A depth camera looks up and forward out of a delivery robot's shell. Design the window in front of it, 3,000 a year.

The shell there is 3.2 mm thick, slopes back 32 degrees from upright, and is slightly bowed. Its opening, seen from the front, is 84 x 20 mm with 8 mm corners, and widens outward by 1 degree a side. The camera looks square to the slope. Its front is 8.6 mm behind the shell's outer face, and its two lenses lie 10 mm to each side of the middle, with a field of 100 degrees.

From outside, the window should look dark and lie flush, so that a cloth doesn't catch. Spilled drinks run over it, and people press it with a thumb, say 50 N. It is fitted from inside the shell.

Flush outside but fitted from inside means a pane with a step. The front part fills the opening, and a flange 3 mm wide lies behind the shell's wall, where it is bonded all round. The bond also keeps spills out. It covers about 700 mm² on the slope, so a 50 N thumb loads it with only 0.07 MPa on average.

Filling the opening solid would put over 4 mm of plastic in front of the lenses and leave sink marks. I hollow the back instead, so face, sides and flange are all about 1.5 mm. The face follows the shell's slope and bow, and so stands square to the camera.

Dark-tinted acrylic, moulded in a polished tool, gives a clear view and the shape in one step. The sides narrow toward the front by 0.6 degrees. With the opening's own taper that leaves 0.3 to 0.7 mm of gap at the face.

The part in CadQuery (millimetres):

```python
"""Shoulder window, where it sits in the robot: the origin lies on the floor under the robot's middle, Z points up and the front is toward -Y."""

import math
import cadquery as cq


def tan(degrees):
    return math.tan(math.radians(degrees))


def sin(degrees):
    return math.sin(math.radians(degrees))


def cos(degrees):
    return math.cos(math.radians(degrees))


WALL = 3  # moulded shells
EASE = 0.4
BASE_BOW = 1400  # radius of front and back
COWL_TOP = 291
BASE_TOP = 296
SHOULDER = [(245, 228, 251, 86), (COWL_TOP, 220, 222, 112), (BASE_TOP, 218, 217, 112)]  # height, half width, half depth, corner
SIGHT_W, SIGHT_H, SIGHT_Z = 84, 20, 272  # window in the shoulder
PANE_FLANGE, PANE_T, PANE_DRAFT = 3, 1.5, 0.6


def plan(z, inset, half_w, half_d, corner, front=BASE_BOW):
    """The base seen from above: straight sides, bowed front and back, round corners."""
    cx = half_w - corner
    swing = math.degrees(math.asin(cx / (front - corner)))
    cy, r = half_d - front + (front - corner) * cos(swing), corner - inset
    (x0, y0), (x1, y1), (x2, y2) = [(cx + r * cos(a), cy + r * sin(a)) for a in (0, 45, 90 - swing)]
    return (
        cq.Workplane("XY", origin=(0, 0, z))
        .moveTo(x0, y0)
        .threePointArc((x1, y1), (x2, y2))
        .threePointArc((0, half_d - inset), (-x2, y2))
        .threePointArc((-x1, y1), (-x0, y0))
        .lineTo(-x0, -y0)
        .threePointArc((-x1, -y1), (-x2, -y2))
        .threePointArc((0, inset - half_d), (x2, -y2))
        .threePointArc((x1, -y1), (x0, -y0))
        .close()
        .val()
    )


def cowl_body(wall=0):
    """The outer form of the shell round the window; with wall, the room inside it."""
    (z0, *low), (z1, *high) = SHOULDER[:2]
    top = COWL_TOP - wall
    part = (top + 0.4 * wall - z0) / (z1 - z0)
    sizes = [a + (b - a) * part for a, b in zip(low, high)]
    wires = [plan(z0 - 0.4 * wall, wall, *low), plan(top, wall, *sizes)]
    return cq.Workplane(obj=cq.Solid.makeLoft(wires, True))


def oblong(inset):
    """The outline of the window, moved in by inset."""
    return (
        cq.Sketch()
        .rect(SIGHT_W - 2 * inset, SIGHT_H - 2 * inset)
        .vertices()
        .fillet(8 - inset)
    )


def sensor_opening(inset, draft, height=70):
    """The window in the front cowl, drawn toward the front, where it narrows by its draft."""
    return (
        cq.Workplane("XZ", origin=(0, -SHOULDER[-1][2], SIGHT_Z))
        .placeSketch(
            oblong(inset),
            oblong(inset + height * tan(draft)).moved(cq.Location((0, 0, height))),
        )
        .loft(ruled=True)
    )


# The room inside the pane, rounded about its floor
room = (
    sensor_opening(PANE_T, PANE_DRAFT)
    .intersect(cowl_body(PANE_T))
    .faces("<Y")
    .edges()
    .fillet(EASE * PANE_T)
)

flange = sensor_opening(-PANE_FLANGE, -PANE_DRAFT).intersect(cowl_body(WALL))

result = (
    sensor_opening(0, PANE_DRAFT)
    .intersect(cowl_body())
    .union(flange)
    .cut(cowl_body(WALL + PANE_T))
    .cut(room)
)
```
